An air cylinder that balances a lifting arm is anchored at its foot by a 30 mm pin, about which it swings by some 4 degrees. Two of these parts join the pin to the cylinder's steel end plate and share its 21.5 kN pull. From the pin's axis, the end plate's face is 55 mm away on one side and the machine's base plate 55 mm away on the other. The fixed lug between the pair is 40 mm thick, and the pair's inner faces lie 21.5 mm from its middle. Tie-rod nuts, 21 mm across, stand on the end plate 80 mm out from the centre both ways. Make 300 a year.

Each ear takes 10.75 kN in line with its own plane, so a flat plate does the work. I cut it by laser from 15 mm S355 and weld it to the end plate.

On the 30 mm pin the pressure is 10,750 / (30 × 15) = 24 MPa. A 35 mm radius round the pin leaves 20 mm of steel on each side of the hole, or 18 MPa across it, and keeps 20 mm off the base plate. From there the sides spread to a foot 130 mm long, for a long weld. The ear's outer face is 36.5 mm from the middle, well inside the nuts.

The hole is drilled small at first. Both ears are reamed in line after welding, since the weld would pull two finished holes apart.

The part in OpenSCAD (millimetres):

```openscad
// Clevis ear.

$fn = 96;

PIN_D = 30;
LUG_H = 55;
LUG_R = 35;
EAR_T = 15;

eps = 0.01;

module outline() {
    hull() {
        polygon([[65, LUG_H], [-65, LUG_H], [0, 0]]);
        circle(r = LUG_R);
    }
}

// Right through, along z.
module hole(d) {
    translate([0, 0, -eps])
        cylinder(d = d, h = EAR_T + 2 * eps);
}

difference() {
    linear_extrude(height = EAR_T)
        outline();
    hole(PIN_D);
}
```
